A drone's battery is pressed in from above and held by a latch on each flank; squeezing both frees it. Design the latch. Datum: battery centreline x = 0, x outward, z up.

- Battery case: window 19.3 long and 8.9 high, centred at y = 21.5, z = 57.6, in a wall from x = 23.4 to 24.8. An inner wall at x = 20.3 ends the travel.
- Spring: 4 mm outside, 3.2 inside, on the window's centre, seated at x = 13.4. It gives 2.6 N when 11.6 mm long, and 3.6 N pressed.
- Fuselage lip: underside at z = 48.6, inner edge at x = 22.8, y from 13.5 to 29.5. Its top edge is sloped.

The battery is about 215 g; take a 10 g jolt upward, 11 N on each latch. Fingers may be cold or gloved. The button is seen, and should match the painted hull. 120,000 a year.

Button and hook in one piece save a joint, and painted ABS matches the hull.

The button is 19 x 8.6 mm and slides in the window with 0.15 mm all round. A flange 1.2 mm wider on every side stops it at x = 23.3 behind the wall. Its back at x = 21.6 meets the inner wall after about 1.25 mm. The face stands at x = 26.2, 1.4 mm proud, with a raised ridge for gloved fingers.

A tongue, 10 mm wide and 1.1 thick, runs down to the hook. The hook reaches x = 23.45, so it holds the lip by 0.65 mm and the travel clears it with 0.6 to spare. It sits 0.35 mm under the lip to be sure of snapping in, and its lower side slopes to ride over the lip. At 11 N the tongue bends at about 5 MPa.

The button is hollowed from behind to 1.2 mm walls, and a small peg inside centres the spring.

CAD program (FreeCAD, mm):

```python
"""Battery latch."""

import math

import FreeCAD as App
import Part
from FreeCAD import Vector

DRAFT = 0.7
BUTTON_Y, BUTTON_Z, BUTTON_SIZE, BUTTON_X = 21.5, 57.6, (19, 8.6), 26.2
LATCH_X = (21.6, 22.7)
LATCH_STOP = 23.3
BARB_X = 23.45
LIP_Z = 48.6
SPRING_X = (13.4, 25)
LATCH_PLAY = 0.35


def lean(height, angle=DRAFT):
    return abs(height) * math.tan(math.radians(angle))


def rect(x, y0, y1, z0, z1, r, inset=0):
    """A rounded rectangle (y, z) at the level x, with every side moved in by inset."""
    centres = [(y1 - r, z0 + r), (y1 - r, z1 - r), (y0 + r, z1 - r), (y0 + r, z0 + r)]
    corners = []
    for k, (y, z) in enumerate(centres):
        angles = [math.radians(90 * k - 90 + a) for a in (0, 45, 90)]
        corners.append([Vector(x, y + (r - inset) * math.cos(a), z + (r - inset) * math.sin(a)) for a in angles])
    edges = []
    for corner, following in zip(corners, corners[1:] + corners[:1]):
        edges.append(Part.Arc(*corner).toShape())
        edges.append(Part.LineSegment(corner[2], following[0]).toShape())
    return Part.Wire(edges)


def tapered(*outlines):
    """A prism with draft and bevels, through the outlines."""
    return Part.makeLoft(list(outlines), True, True)


def along(corners, y0, y1):
    """A front view (x, z), run through along y."""
    points = [Vector(x, y0, z) for x, z in corners]
    return Part.Face(Part.makePolygon(points + points[:1])).extrude(Vector(0, y1 - y0, 0))


def block(x0, x1, y0, y1, z0, z1):
    return Part.makeBox(x1 - x0, y1 - y0, z1 - z0, Vector(x0, y0, z0))


def button_outline(x, grow=0):
    long, high = BUTTON_SIZE
    return rect(x, BUTTON_Y - long / 2, BUTTON_Y + long / 2, BUTTON_Z - high / 2, BUTTON_Z + high / 2, 2, -grow)


back, face = LATCH_X
latch = Part.Face(button_outline(back, 1.2)).extrude(Vector(LATCH_STOP - back, 0, 0))
latch = latch.fuse(block(back, face, BUTTON_Y - 5, BUTTON_Y + 5, LIP_Z - 3, BUTTON_Z)).removeSplitter()
barb = along([(face - 0.2, LIP_Z - LATCH_PLAY), (BARB_X, LIP_Z - LATCH_PLAY), (BARB_X, LIP_Z - 1.1), (face, LIP_Z - 3), (face - 0.2, LIP_Z - 3)], BUTTON_Y - 5, BUTTON_Y + 5)
latch = latch.fuse(barb).removeSplitter()

button = tapered(button_outline(LATCH_STOP), button_outline(BUTTON_X - 0.5, -0.04), button_outline(BUTTON_X, -0.5))
latch = latch.fuse(button).removeSplitter()
ridge = (BUTTON_Y - 8, BUTTON_Y + 8, BUTTON_Z + 1.4, BUTTON_Z + 3.6, 1)
latch = latch.fuse(tapered(rect(BUTTON_X, *ridge), rect(BUTTON_X + 0.7, *ridge, inset=0.4))).removeSplitter()

pocket = tapered(button_outline(back, -1.2 + lean(SPRING_X[1] - back)), button_outline(SPRING_X[1], -1.2))
latch = latch.cut(pocket)
post = Part.makeCone(1.3, 1.3 + lean(1.2, 10), 1.2, Vector(SPRING_X[1] - 1.2, BUTTON_Y, BUTTON_Z), Vector(1, 0, 0))
latch = latch.fuse(post).removeSplitter()

result = latch
Part.show(result)
```
